Three motor leads cross a drone's side deck next to its upright lip and must be held there, in order, against vibration and an accidental tug. Heights are from the deck's top face, distances inboard from the lip's inner face.

- The leads run parallel to the lip, at 5, 10.5 and 16.
- Each has three silicone cores stacked upright: 3.6 mm at height 36.6, 3.6 at 33, and 1.6 at 30.4. One stack also has a 1.5 mm lamp lead on top.
- The deck is 1.5 mm aluminium, with a 1.5 mm inside radius at the foot of the lip. It has two 3.4 mm holes at 6.5 and 14.5, reached from below.

The leads are laid in by hand, with their plugs already on. 100 a year.

With the plugs already fitted, nothing can be threaded through a hole, so each lead drops into a slot from above. The slots are 3.6 mm wide, the size of the larger cores, and begin at 29.6 so that the small core rests on the floor. At 39.9, just over the lamp lead, two barbs narrow the mouth to 2.8. The 3.6 mm cores squeeze past them and then stay down. The barbs alone can't hold the lamp lead: at 1.5 mm it slips back out through a mouth 1.3 mm wider than itself. So once the leads are laid in, it is tied down to its stack with a 2.5 mm cable tie close to each face of the comb, pulled just snug so that the stack stays upright. The ties are 1 mm thick and pass through the 1.9 mm between neighbouring stacks.

Walls of 1.9 mm stand between the slots. The comb is 8 mm thick and runs down to the deck as a plain block, which gives the two self-tapping screws 10 mm of pilot hole each. Its outer foot is cut back by 0.5 mm over the lowest 1.5, so that it sits flat beside the bend.

It is sintered PA12: a mould that opens along the comb's thickness would form the slots and barbs without undercuts, with a side core for the screw holes, but 100 a year wouldn't pay for one.

The model, in OpenSCAD:

```openscad
// Lead comb. Each slot holds the cores of one motor lead behind two barbs. The lamp lead is tied to its stack at both faces.
//
// The deck's top face is at z = 206, and the lip's inner face at x = 343.5; inboard is toward -x.

$fn = 96;
eps = 0.01;

SHEET = 1.5;
BEND_R = 1.5;
DECK_Z = 204.5;
DECK_TOP = DECK_Z + SHEET;
PILOT = 2.3;
PILOT_DEPTH = 10;
ARM_LEAD = 3.6;
THROTTLE_LEAD = 1.6;
LAMP_LEAD = 1.5;
CORE_RISES = [2.6, -1, -3.6];  // an arm's two 2.5 mm2 cores lie over its throttle core
ARM_LANES_X = [327.5, 333, 338.5];
ARM_LANE_Z = 240;
COMB_T = 8;
COMB_SCREWS_X = [329, 337];

inner = ARM_LANES_X[0] - ARM_LEAD;
outer = ARM_LANES_X[2] + ARM_LEAD;
floor_z = ARM_LANE_Z + CORE_RISES[2] - THROTTLE_LEAD / 2;
barbs = ARM_LANE_Z + CORE_RISES[0] + ARM_LEAD / 2 + LAMP_LEAD;

module slot() {
    translate([-ARM_LEAD / 2, 0])
        square([ARM_LEAD, barbs - floor_z]);
    translate([-(ARM_LEAD - 0.8) / 2, 0])
        square([ARM_LEAD - 0.8, barbs]);
}

module profile() {
    difference() {
        polygon([
            [inner, DECK_TOP],
            [outer - 0.5, DECK_TOP],
            [outer, DECK_TOP + BEND_R],
            [outer, barbs + 1.5],
            [inner, barbs + 1.5]
        ]);
        for (x = ARM_LANES_X)
            translate([x, floor_z])
                slot();
    }
}

module comb() {
    difference() {
        rotate([90, 0, 0])
            linear_extrude(height = COMB_T, center = true)
                profile();
        for (x = COMB_SCREWS_X)
            translate([x, 0, DECK_TOP - eps])
                cylinder(d = PILOT, h = PILOT_DEPTH + eps);
    }
}

comb();
```
